One upright shaft turns both decks of a transfer switch through 180 degrees, driven by a gear at its middle or by a hand crank at its top, and it is passed down from above through parts already stacked. Heights count from the floor of the grease cup under it: a crank at 4.6 to 13, the gear at 63.5 to 79.5, a second crank at 130 to 138.4 and the hand crank's socket from 138.6 to its blind end at 147.1 all have hexagonal bores of 8.06 across flats, and a 3 mm cross pin at 142 ties the socket on. The motor can bring 20 N m to either crank, the hand 15 N m to the socket; the shaft runs greased and indoors, and 10,000 are made a year.

A plain hexagonal bar, 8 across flats and 146.5 long, does the whole job. It drives every hub without keys and has no shoulder, so it passes down through the finished stack.

- **Material:** 42CrMo4 bar, bought quenched and tempered. At 20 N m the torsion is 20,000 / (0.188 x 8³) = 208 MPa. Mild steel S235 yields in shear at about 0.58 x 235 = 136 MPa and would twist.
- **Process:** the bar is sawn to length and cross-drilled once. The hexagon comes with the stock.
- **Hole:** 3 mm, 5 below the top end. It lies inside the socket, above both cranks, so the motor's torque does not pass through it on the way to them. The pin there hangs the shaft from the socket.
- **Ends:** the bar stops 0.5 above the cup's floor and 0.1 below the socket's blind end, so it binds at neither.

CAD program (FreeCAD, mm):

```python
"""Main shaft. z = 0 is the underside of the switch's base, 20 below the floor of the grease cup."""

import math

import FreeCAD as App
import Part
from FreeCAD import Vector

WALL = 2
LEAD_IN = 0.5
BASE_H = 18
SHELL_H, CAP_TOP, SPACER_H = 30.5, 37, 12
LOWER_Z = BASE_H + CAP_TOP
MID_Z = LOWER_Z + SHELL_H + SPACER_H / 2
UPPER_Z = 2 * MID_Z - LOWER_Z
SOCKET_PIN_Z, SHAFT_TOP = 34, 39
SHAFT_AF = 8
SPRING_PIN_D = 3


def hexagon(across_flats, z):
    radius = across_flats / 2 / math.cos(math.pi / 6)
    points = [
        Vector(radius * math.cos(i * math.pi / 3), radius * math.sin(i * math.pi / 3), z)
        for i in range(6)
    ]
    return Part.Face(Part.makePolygon(points + points[:1]))


SHAFT_Z = (BASE_H + WALL + LEAD_IN, UPPER_Z + SHAFT_TOP)

shaft = hexagon(SHAFT_AF, SHAFT_Z[0]).extrude(Vector(0, 0, SHAFT_Z[1] - SHAFT_Z[0]))
pin_hole = Part.makeCylinder(
    SPRING_PIN_D / 2,
    2 * SHAFT_AF,
    Vector(0, -SHAFT_AF, UPPER_Z + SOCKET_PIN_Z),
    Vector(0, 1, 0),
)

result = shaft.cut(pin_hole)
Part.show(result)
```
